The hatch of a desk-top robot has two upright side plates, 40 mm apart inside and 2 mm thick. They are held together by two pairs of hexagon spacers, 4 mm across flats. We need the roof that closes the space between them, above the battery.

Datum: the hatch's centre line; x across, y rearward, z up, in mm. The side plates have slots for a 2 mm thick roof with its underside at z 80, from y 26 to 51.5. The spacers run across at y 17.5 and 66.5, at about roof height. The battery's strap reaches z 74.5. The spacer screws draw the side plates together, so the roof needs to come out when they are undone.

A hand may pick up the robot by the roof or press on it, with 4 N in the middle. 200 a year and no tooling.

Long tabs do all the holding. One on each side, 25.5 mm long, fills the side plate's slot and ends flush with its outer face. The spacer screws trap the roof, so it needs neither screws nor cement and lifts out for repair.

The slots are made for 2 mm, so it is 2 mm acrylic, laser-cut. Chamfers of 0.4 mm on the tabs help both to enter as the side plates close.

The roof runs from y 23 to 61, which leaves about 3 mm to the spacers at each end. The rear corners are cut off at a slant. Two V-shaped slits, 1.5 mm wide, decorate it.

With 4 N in the middle of the 40 mm span, the bending moment is 40 N mm. Across the centre, about 35 mm of plate is left between the slits, so the stress is 40 / (35 × 2² / 6) = 1.7 MPa. The strap stays 5.5 mm below.

The model, in build123d:

```python
"""Roof. x and y are the hatch's; the underside is drawn at z = 0 and stands at z 80 in the hatch."""

from math import atan2, degrees, hypot
from build123d import *

SHEET = 2
LEAD_IN = 0.4  # chamfers at a tab's end
CORNER = 0.6  # outer corners of all plates
SLIT = 1.5  # width of the decorative slits
HATCH_W = 40  # between the side plates
ROOF_TAB = (26, 51.5)
ROOF_CHEVRONS = (41, 51)
ROOF_CHEVRON = [(0, 0), (10, 2.5)]
ROOF = [(HATCH_W / 2, 23), (HATCH_W / 2, 58), (12, 61)]


def both_sides(half):
    """A contour that is symmetric about x = 0, from its right half."""
    return [*half, *((-x, y) for x, y in reversed(half) if x)]


def contour(points, sharp=(), radius=CORNER):
    """A plate's contour, its outer corners eased."""
    ring = list(zip([points[-1], *points], points, [*points[1:], points[0]]))
    sense = sum(b[0] * c[1] - c[0] * b[1] for _, b, c in ring)
    outer = [b for a, b, c in ring if sense * ((b[0] - a[0]) * (c[1] - b[1]) - (b[1] - a[1]) * (c[0] - b[0])) > 0 and b not in sharp]
    with BuildSketch() as sketch:
        Polygon(*points, align=None)
        fillet([v for v in sketch.vertices() if any(hypot(v.X - x, v.Y - y) < 1e-3 for x, y in outer)], radius)
    return sketch.sketch


def tab(xs, ys, *ends):
    """A tab with a lead-in at each of the named ends: left, right, low or high."""
    (x0, x1), (y0, y1), c = sorted(xs), sorted(ys), LEAD_IN
    corners = [({"left", "low"}, (x0, y0), [(x0, y0 + c), (x0 + c, y0)]), ({"right", "low"}, (x1, y0), [(x1 - c, y0), (x1, y0 + c)]),
               ({"right", "high"}, (x1, y1), [(x1, y1 - c), (x1 - c, y1)]), ({"left", "high"}, (x0, y1), [(x0 + c, y1), (x0, y1 - c)])]
    Polygon(*(point for sides, sharp, eased in corners for point in (eased if sides & set(ends) else [sharp])), align=None)


def slits(*paths):
    for path in paths:
        for (x0, y0), (x1, y1) in zip(path, path[1:]):
            with Locations(((x0 + x1) / 2, (y0 + y1) / 2)):
                SlotCenterToCenter(hypot(x1 - x0, y1 - y0), SLIT, rotation=degrees(atan2(y1 - y0, x1 - x0)), mode=Mode.SUBTRACT)


def chevron(half, y):
    return [(x, y + rise) for x, rise in [*((-x, rise) for x, rise in reversed(half) if x), *half]]


with BuildPart() as roof:
    with BuildSketch():
        add(contour(both_sides(ROOF)))
        tab((-HATCH_W / 2 - SHEET, HATCH_W / 2 + SHEET), ROOF_TAB, "left", "right")
        slits(*(chevron(ROOF_CHEVRON, y) for y in ROOF_CHEVRONS))
    extrude(amount=SHEET)

result = roof.part
```
